Two places in a robot's base joint need the same retaining piece under an M8 screw, which makes 3,000 a year. One is the end of a motor's shaft, where it holds a straight-toothed pinion with a 32 mm bore; the pinion stands 0.5 mm beyond the shaft, its keyway reaches 19.3 mm from the centre and its tooth roots lie on a 55 mm circle. The other is a 20 mm pin, where it stops a swinging steel dog of 0.53 kg with a 20.5 mm hole from sliding off. Neither place sees a thrust worth naming.

One size has to serve both places, and the pinion sets it. At 42 mm the washer overlaps the 32 mm bore by 5 mm all round and reaches 1.7 mm past the keyway's bottom, so it also shuts the key in. It stays well inside the tooth roots. Over the dog's hole it overlaps by almost 11 mm.

A standard M8 washer would drop into the 32 mm bore. This one is turned from C45 bar, 4 mm thick, because it has to span that bore without touching the shaft's end, and a thin disc would dish when the screw is tightened. Even 4 mm bears only a light pull there: it dishes for good at about 12 kN, and an M8 screw of class 12.9 pulls almost 30 kN at full torque, which would press the washer onto the shaft's end. So the screw in the shaft is tightened to 5 N m only, which gives about 3 kN, and thread locker keeps it there. The hole is 9 mm, the normal clearance for M8. All edges, the hole's too, are chamfered 0.5 mm.

CAD program (build123d, mm):

```python
"""Large end washer."""

import math
from collections import namedtuple
from build123d import *

CENTRE = (0, 0)
PITCH = {3: 0.5, 4: 0.7, 5: 0.8, 6: 1, 8: 1.25, 10: 1.5, 12: 1.75, 16: 2}
CLEAR = {3: 3.4, 4: 4.5, 5: 5.5, 6: 6.6, 8: 9, 10: 11, 12: 13.5, 16: 17.5}
STOCK = 3  # on the machined faces of castings
LEAD = 0.5  # lead-in chamfer
DISC_WIDTH = 4
Faced = namedtuple("Faced", "way at circles")
Pocket = namedtuple("Pocket", "way at circles depth")
Bored = namedtuple("Bored", "way at spots d depth lead island", defaults=[LEAD, 0])
Drilled = namedtuple("Drilled", "way at spots d depth")
Sunk = namedtuple("Sunk", "way at spots d depth")
Reamed = namedtuple("Reamed", "way at spots d depth spare", defaults=[2])  # spare: how much deeper the drill goes
Tapped = namedtuple("Tapped", "way at spots d depth fine", defaults=[0])  # fine: the pitch, if it is not the coarse one
Backed = namedtuple("Backed", "way at radius d arcs")  # a land behind a flange, from this radius outward, left by a disc cutter of diameter d on each arc (from, to)
Turned = namedtuple("Turned", "outside inside grooves", defaults=[(), ()])  # (diameter, z) corners, z rising; a groove is (circlip, z where it starts)


def sin(degrees):
    return math.sin(math.radians(degrees))


def cos(degrees):
    return math.cos(math.radians(degrees))


def polar(radius, angle, centre=CENTRE):
    return centre[0] + radius * cos(angle), centre[1] + radius * sin(angle)


def level(way, at):
    return Plane.YZ.offset(at) if way.X else Plane.XZ.offset(-at) if way.Y else Plane.XY.offset(at)


def seat(way, at, spot=CENTRE):
    """The place whose z points along `way` from a spot on a face."""
    plane = level(way, at)
    return Plane(plane.from_local_coords(spot), x_dir=plane.x_dir, z_dir=way).location


def belt(circles):
    """The outline of a belt drawn anticlockwise round the circles."""
    if len(circles) == 1:
        return Pos(*circles[0][:2]) * Face(Wire.make_circle(circles[0][2]))
    pairs = list(zip(circles, circles[1:] + circles[:1]))
    normals = [math.degrees(math.atan2(b[1] - a[1], b[0] - a[0]) - math.acos((a[2] - b[2]) / math.dist(a[:2], b[:2]))) for a, b in pairs]
    edges = []
    for k, (a, b) in enumerate(pairs):
        wrap = (normals[k] - normals[k - 1]) % 360
        edges.append(Edge.make_three_point_arc(*(polar(a[2], normals[k - 1] + wrap * f, a) for f in (0, 0.5, 1))))
        edges.append(Edge.make_line(polar(a[2], normals[k], a), polar(b[2], normals[k], b)))
    return Face(Wire(edges))


def steps(z, *runs):
    """The corners of a stepped profile from z on: each run is (diameter, z where it ends)."""
    points = []
    for diameter, end in runs:
        points += [(diameter, z), (diameter, end)]
        z = end
    return points


def half_section(shape, lead=LEAD):
    """A turned piece's (radius, z) outline, anticlockwise, with its square convex corners chamfered, those of a bore too."""
    inside = shape.inside or [(0, shape.outside[0][1]), (0, shape.outside[-1][1])]
    loop = [Vector(d / 2, z) for d, z in dict.fromkeys([*shape.outside, *inside[::-1]])]
    points = []
    for before, here, after in zip(loop[-1:] + loop, loop, loop[1:] + loop[:1]):
        a, b = here - before, after - here
        if lead and here.X and a.normalized().cross(b.normalized()).Z > 0.999 and min(a.length, b.length) > 2.2 * lead:
            points += [here - a.normalized() * lead, here + b.normalized() * lead]
        else:
            points.append(here)
    return [(p.X, p.Y) for p in points]


def revolved(outside, inside=(), lead=0):
    with BuildPart() as part:
        with BuildSketch(Plane.XZ):
            Polygon(*half_section(Turned(outside, inside), lead), align=None)
        revolve(axis=Axis.Z)
    return part.solid()


def tube(bore, outside, low, high):
    return revolved(steps(low, (outside, high)), steps(low, (bore, high)))


def thread_pitch(hole):
    return hole.fine or PITCH[hole.d]


def drill_depth(hole):
    """How deep the drill's full diameter goes."""
    return hole.depth + (3 * thread_pitch(hole) if isinstance(hole, Tapped) else hole.spare if isinstance(hole, Reamed) else 0)


def drill_size(hole):
    return round(hole.d + 0.01 - (thread_pitch(hole) if isinstance(hole, Tapped) else 0.2 if isinstance(hole, Reamed) else 0), 1)


def swath(radius, width, start, end):
    with BuildSketch() as sketch:
        if end - start < 360:
            SlotArc(Edge.make_circle(radius, start_angle=start, end_angle=end), width)
        else:
            Circle(radius + width / 2)
            Circle(radius - width / 2, mode=Mode.SUBTRACT)
    return sketch.face()


def cutters(feature):
    """What a feature takes away."""
    way, at = feature[:2]
    if isinstance(feature, Faced):
        return [Solid.extrude(level(way, at) * belt(feature.circles), way * 3 * STOCK)]
    if isinstance(feature, Pocket):
        return [Solid.extrude(level(way, at) * belt(feature.circles), way * -feature.depth)]
    if isinstance(feature, Backed):
        return [Solid.extrude(level(way, at) * swath(feature.radius + feature.d / 2, feature.d, *arc), way * -DISC_WIDTH) for arc in feature.arcs]
    d, depth = feature.d, feature.depth
    profile = steps(-depth, (d, 0))
    if isinstance(feature, Bored) and feature.lead:
        profile = [(d, -depth), (d, -feature.lead), (d + 2 * feature.lead, 0)]
    if drill_depth(feature) > depth:
        profile = steps(-drill_depth(feature), (drill_size(feature), -depth)) + profile
    if isinstance(feature, (Drilled, Tapped, Reamed)):
        profile = [(0, -drill_depth(feature) - 0.3 * drill_size(feature))] + profile
    hole = revolved(profile, steps(-depth, (feature.island, 0)) if isinstance(feature, Bored) else ())
    return [seat(way, at, spot) * hole for spot in feature.spots]


def machine(features):
    """Cuts the features out of the part that is being built."""
    for kinds in ((Faced, Backed), (Pocket, Bored), (Sunk,), (Drilled,), (Reamed, Tapped)):
        if solids := [solid for feature in features if isinstance(feature, kinds) for solid in cutters(feature)]:
            add(solids, mode=Mode.SUBTRACT, clean=False)


LARGE_END_WASHER = Turned(steps(0, (42, 4)), steps(0, (CLEAR[8], 4)))
shape = LARGE_END_WASHER
features = ()

with BuildPart() as part:
    with BuildSketch(Plane.XZ):
        Polygon(*half_section(shape), align=None)
    revolve(axis=Axis.Z)
    for clip, z in shape.grooves:
        add(tube(*sorted((clip.root, 2 * clip.seat - clip.root)), z, z + clip.width), mode=Mode.SUBTRACT)
    machine(features)

result = part.part
```
